Each of a machine's two arms drives itself along a steel rack of module 1.5 and 20° pressure angle, and needs a gear on its motor. The rack is 15 mm high; with its foot as zero, the motor's bracket lies at 28 mm, and the gearbox shaft comes down from it to 1.4 mm. The shaft is 10 mm in diameter with a 3 mm key, and its axis stands 15 mm from the rack's pitch line. The peak force at the rack is 210 N in both directions, at up to 500 mm/s. Positioning suffers from any looseness, and the gear must come off together with the motor and its bracket, whose bore of 32.1 mm it need not pass; 300 a year.

An axis 15 mm from the pitch line means 2 × 15 / 1.5 = 20 teeth. The gear is turned, bored, broached and hobbed from C45, like the rack a plain steel that needs no hardening here: 210 / (14 × 1.5 × 0.32) = 31 MPa at the tooth root.

The teeth are 14 mm wide and start 1 mm above the rack's foot, so they lie wholly within its 15 mm. They are thinned by 0.12 mm for backlash.

Above them a 22 mm hub brings the length to 25 mm, 2 mm short of the bracket. It gives the key more length and makes room for an M4 set screw clear of the teeth. The screw presses on the key, so it holds the gear in height and takes up the bore's play on the shaft. Over the keyway the hub is still 4.6 mm thick, enough for six turns of thread.

The model, in CadQuery:

```python
"""X pinion. z = 0 is the lower end of its teeth, 1 mm above the rack's foot."""

import math
import cadquery as cq

SHAFT_D, SHAFT_KEY = 10, 3  # NEMA 23, geared
LEAD_IN = 0.4  # on reamed and bored seats
X_MODULE, X_TEETH, X_BACKLASH, X_PINION_FACE, X_PINION_LENGTH, X_PINION_HUB = 1.5, 20, 0.12, 14, 25, 22
X_KEYWAY = SHAFT_D / 2 + 1.4  # DIN 6885
X_PINION_SCREW_M, X_PINION_SCREW_Z = 4, 19.5  # on the key


def gear_outline(module, teeth, backlash):
    """Involute teeth of 20 degrees, one centred on +x."""
    r, inv = module * teeth / 2, lambda a: math.tan(a) - a
    base, root, tip = r * math.cos(math.radians(20)), r - 1.25 * module, r + module
    half = lambda q: (math.pi * module / 2 - backlash) / (2 * r) + inv(math.radians(20)) - inv(math.acos(min(base / q, 1)))
    radii = [base + (tip - base) * f for f in (0, 0.1, 0.3, 0.6, 1)]

    def spot(q, a, k):
        angle = a + 2 * math.pi * k / teeth
        return (q * math.cos(angle), q * math.sin(angle))

    outline = cq.Workplane("XY").moveTo(*spot(root, -half(base), 0))
    for k in range(teeth):
        outline = (
            outline.lineTo(*spot(base, -half(base), k))
            .spline([spot(q, -half(q), k) for q in radii[1:]], includeCurrent=True)
            .threePointArc(spot(tip, 0, k), spot(tip, half(tip), k))
            .spline([spot(q, half(q), k) for q in radii[-2::-1]], includeCurrent=True)
            .lineTo(*spot(root, half(base), k))
            .threePointArc(spot(root, math.pi / teeth, k), spot(root, 2 * math.pi / teeth - half(base), k))
        )
    return outline.close()


r, top = X_PINION_HUB / 2, X_PINION_LENGTH

# teeth, hub and reamed bore
part = (
    gear_outline(X_MODULE, X_TEETH, X_BACKLASH)
    .extrude(X_PINION_FACE)
    .faces(">Z")
    .workplane(origin=(0, 0, 0))
    .circle(r)
    .extrude(top - X_PINION_FACE)
    .faces(">Z")
    .edges()
    .chamfer(0.5)
    .faces(">Z")
    .workplane(origin=(0, 0, 0))
    .hole(SHAFT_D)
    .faces(">Z")
    .edges(cq.selectors.RadiusNthSelector(0))
    .chamfer(LEAD_IN)
)

keyway = cq.Workplane("XY").box(X_KEYWAY, SHAFT_KEY, top, centered=(False, True, False))
screw_hole = (
    cq.Workplane("YZ", origin=(r, 0, X_PINION_SCREW_Z))
    .circle(X_PINION_SCREW_M / 2)
    .extrude(-7)
)

result = part.cut(keyway).cut(screw_hole)
```
